A robot's upper arm is a closed box, and this is the side that closes it along the rear. Take the shoulder axis as origin, x toward the elbow axis at 900 mm, and z from the lower face of the arm's 6 mm steel back plate. That plate's edge runs from (−35, 168) to (354, 250) to (927, 134); at its ends it passes round hub rims of 336 and 266 mm diameter, centred on the two axes. A sloping roof meets the wall's inner side at heights of 55, 51 and 70 mm at those three points. The arm bends by up to 3,900 N m in the plane of the back plate, with the opposite wall up to 366 mm away. Twenty arms a year.

In this bending the two side walls act as the box's flanges. At the knee they are 362 mm apart between their middles, so the force is 3,900 / 0.362 = 10.8 kN. A wall 4 mm thick and 45 mm high would see 60 MPa even if back and roof gave no help. S235 is enough.

I make it as one laser-cut strip with a single bend of about 23 degrees at the knee, inside radius 5 mm. Two flat pieces would put a weld across the flange where the arm is widest.

The strip stands on the back plate, flush with its edge, and runs out tangent to both rims, so force enters the hubs without a kink. Its top follows the roof: about 49 mm high at the shoulder, 45 at the knee and 64 at the elbow. The outer top edge is broken by 0.4 mm for hands and paint; the inner one stays square for the roof's weld.

The model, in CadQuery:

```python
"""Rear wall. x and y as in the brief; z = 0 is the wall's foot, on the back plate's upper face, 6 mm above the brief's datum."""

import math
import cadquery as cq

ARM_L = 900  # J2 to J3
GAP = 0.1  # root gap of a weld
EDGE_BREAK = 0.4  # on cut edges that lie open to the hand; it is drawn where it is filed, on pieces that no barrel or jaws take
SHOULDER_DRUM = 336
ELBOW_DRUM = 266
KNEE, KNEE_W = cq.Vector(360, 67.5), 366
ARM_BACK_T = 6
WALL_T = 4
WALL_R = 5
RIDGE_H, ROOF_PITCH = 126, 23


def sin(degrees):
    return math.sin(math.radians(degrees))


def cos(degrees):
    return math.cos(math.radians(degrees))


def polar(radius, degrees):
    return cq.Vector(radius * cos(degrees), radius * sin(degrees))


def heading(v):
    return math.degrees(math.atan2(v.y, v.x))


ROOF_SLOPE = sin(ROOF_PITCH) / cos(ROOF_PITCH)


def tangent(point, centre, radius, side):
    """Where a line from the point touches the circle."""
    away = point - centre
    return centre + polar(radius, heading(away) + side * math.degrees(math.acos(radius / away.Length)))


HUBS = ((cq.Vector(0, 0), SHOULDER_DRUM / 2), (cq.Vector(ARM_L, 0), ELBOW_DRUM / 2))
REAR = 1
MITRE = sum(((KNEE - centre).normalized() for centre, _ in HUBS), cq.Vector()).normalized()  # across the knee


def arm_edge(side):
    """The back plate's edge on one side: hub, knee, hub."""
    knee = KNEE + MITRE * (side * KNEE_W / 2)
    ends = [tangent(knee, centre, radius + GAP + WALL_T, side * way) for (centre, radius), way in zip(HUBS, (1, -1))]
    return ends[0], knee, ends[1]


def inset_edge(side, by):
    start, knee, end = arm_edge(side)
    normals = [polar(-side, heading(b - a) + 90) for a, b in ((start, knee), (knee, end))]
    return (
        start + normals[0] * by,
        knee + (normals[0] + normals[1]) * (by / (1 + normals[0].dot(normals[1]))),
        end + normals[1] * by,
    )


def ridge(hub):
    """A hub's centre, and the way along the ridge from it."""
    centre = HUBS[hub][0]
    return centre, (KNEE - centre).normalized()


def roof_height(point, hub):
    centre, way = ridge(hub)
    return RIDGE_H - ROOF_SLOPE * abs(way.cross(point - centre).z)


def strip_bend(start, knee, end):
    """The angle that a strip turns by at the knee, and its two straight lengths."""
    turn = heading(end - knee) - heading(knee - start)
    back = (WALL_R + WALL_T / 2) * abs(sin(turn / 2)) / cos(turn / 2)
    return turn, (knee - start).Length - back, (end - knee).Length - back


def bent_strip(start, knee, end, heights):
    """A strip on edge with one bend."""
    turn, *legs = strip_bend(start, knee, end)
    way = (knee - start).normalized()
    foot = start + way * legs[0]
    centre = math.copysign(WALL_R + WALL_T / 2, turn)
    wall = (
        cq.Workplane(cq.Plane(foot, polar(1, heading(way) + 90), way))
        .rect(WALL_T, heights[1], centered=(True, False))
        .revolve(abs(turn), (centre, 0), (centre, turn))
    )
    for tip, leg, high in zip((start, end), legs, heights[::2]):
        way = (knee - tip).normalized()
        wall = wall.union(
            cq.Workplane(cq.Plane(tip, way, way.cross(cq.Vector(0, 0, 1))))
            .polyline([(0, 0), (leg, 0), (leg, heights[1]), (0, high)])
            .close()
            .extrude(WALL_T / 2, both=True)
        )
    return wall


side = REAR

heights = [roof_height(p, hub) - ARM_BACK_T for p, hub in zip(inset_edge(side, WALL_T), (0, 0, 1))]
wall = bent_strip(*inset_edge(side, WALL_T / 2), heights)  # its middle line, seen from the roof
tops = wall.faces().filter(lambda face: face.normalAt().z > 0.9).vals()
lengthwise = [[edge for edge in face.Edges() if abs(edge.Length() - WALL_T) > 0.01] for face in tops]
outer = [max(edges, key=lambda edge: side * edge.Center().y) for edges in lengthwise]
wall = wall.newObject(outer).chamfer(EDGE_BREAK)  # the outer edge, filed; the inner one takes the roof's weld

result = wall
```
